The last pinion of a servo's gear train drives the output gear and sees the highest tooth load in the box. Heights are from its lower end.
- Turns on a fixed, hardened 2 mm pin, greased, with 210 N sideways at stall.
- Drives a 42-tooth gear 11 mm away: module 0.4, 20°, shift -0.35, teeth from 0 to 3.5 mm. Ratio 42:13.
- Torque 0.43 N m at stall.
- Driven by a hardened steel wheel, 2 mm thick, whose underside is at 3.9 mm. Its hole has 13 notches that follow the pinion's involute, 4.8 mm inside and 5.6 mm at the tips.
- A bush above, at 6.15 mm, limits end float; about 0.2 mm is wanted.
- 100,000 a year; play in this mesh shows directly at the output.

0.43 N m on a 2.6 mm pitch radius is 165 N. Over 3.5 mm of face at module 0.4 that is about 470 MPa at the root, so the pinion is 42CrMo4, turned, hobbed and hardened to 48 HRC. A shift of +0.35 thickens the 13 teeth and prevents undercut. Each tooth is thinned by only 0.015 mm to keep the play small.

The wheel goes on the upper end, where the teeth are turned down to 5.63 mm. Full teeth below form its shoulder at 3.9 mm. The press is just 0.03 mm: hard steel won't give way, so a heavier press would close the bore onto the pin.

That bore is 2.03 mm, and 1.2 mm of steel remains to the tooth root. The whole length of 5.95 mm runs on the pin, so 210 N makes about 18 MPa of bearing pressure. It leaves 0.2 mm of float under the bush.

The model, in FreeCAD:

```python
"""Third pinion."""

import FreeCAD as App
import Part
from FreeCAD import Vector
from math import acos, cos, pi, radians, sin, tan

PRESSURE_ANGLE = 20
SHIFT = 0.35
CLOSE_MESH = 0.015
PINION_3 = (0.4, 13, SHIFT, CLOSE_MESH)
WHEEL_GAP = 0.4
HUB_PROUD = 0.05
GEAR_1_Z, WHEEL_1_T, WHEEL_2_T, OUTPUT_WHEEL_T, WHEEL_3_T = 25.2, 1, 1.5, 3.5, 2
WHEEL_2_Z = GEAR_1_Z + WHEEL_1_T + WHEEL_GAP
PINION_3_Z = OUTPUT_WHEEL_Z = WHEEL_2_Z + WHEEL_2_T + WHEEL_GAP
OUTPUT_WHEEL_TOP = OUTPUT_WHEEL_Z + OUTPUT_WHEEL_T
WHEEL_3_Z = OUTPUT_WHEEL_TOP + WHEEL_GAP
PINION_TOP = WHEEL_3_Z + WHEEL_3_T + HUB_PROUD
PINION_3_L = PINION_TOP - PINION_3_Z
COARSE_SEAT = (4.8, 5.6, 0.03, 5)  # hardened wheel 3 follows the involute and presses lightly, so that the pinion's bore stays free on its pin
CENTRE_PIN_D = 2
PINION_PLAY = 0.03


def tip_d(gear):
    module, teeth, shift, _ = gear
    return module * (teeth + 2 + 2 * shift)


def root_d(gear):
    module, teeth, shift, _ = gear
    return module * (teeth - 2.5 + 2 * shift)


def flank(gear, inner_d, outer_d, count=5):
    """(radius, half the tooth's angle) along an involute flank; it is radial inside the base circle."""
    module, teeth, shift, backlash = gear
    angle = radians(PRESSURE_ANGLE)
    base_r = module * teeth / 2 * cos(angle)
    at_base = (pi / 2 + 2 * shift * tan(angle) - backlash / module) / teeth + tan(angle) - angle
    radii = [(inner_d + (outer_d - inner_d) * k / (count - 1)) / 2 for k in range(count)]
    rolls = [acos(min(base_r / r, 1)) for r in radii]
    return [(r, at_base - tan(roll) + roll) for r, roll in zip(radii, rolls)]


def polar(radius, angle):
    return Vector(radius * cos(angle), radius * sin(angle), 0)


def spline(points):
    curve = Part.BSplineCurve()
    curve.interpolate(points)
    return curve.toShape()


def gear_outline(gear):
    """A spur gear with a tooth on +x."""
    side, pitch = flank(gear, root_d(gear), tip_d(gear)), 2 * pi / gear[1]
    (root_r, root_half), (tip_r, _) = side[0], side[-1]
    edges = []
    for middle in (k * pitch for k in range(gear[1])):
        rising = [polar(r, middle - half) for r, half in side]
        falling = [polar(r, middle + half) for r, half in reversed(side)]
        edges += [
            spline(rising),
            Part.Arc(rising[-1], polar(tip_r, middle), falling[0]).toShape(),
            spline(falling),
            Part.Arc(falling[-1], polar(root_r, middle + pitch / 2), polar(root_r, middle + pitch - root_half)).toShape(),
        ]
    return Part.Face(Part.Wire(edges))


gear = PINION_3
length = PINION_3_L
bore = CENTRE_PIN_D + PINION_PLAY
seat = COARSE_SEAT
seat_from = WHEEL_3_Z - PINION_3_Z
seat_to = PINION_3_L

part = gear_outline(gear).extrude(Vector(0, 0, length))

base = Vector(0, 0, seat_from)
ring = Part.makeCylinder(tip_d(gear), seat_to - seat_from, base)
ring = ring.cut(Part.makeCylinder((seat[1] + seat[2]) / 2, seat_to - seat_from, base))
ring.rotate(Vector(0, 0, 0), Vector(0, 0, 1), 180 / gear[1])  # the seam lies in a gap between teeth
part = part.cut(ring)

part = part.cut(Part.makeCylinder(bore / 2, length + 2, Vector(0, 0, -1)))

result = part
Part.show(result)
```
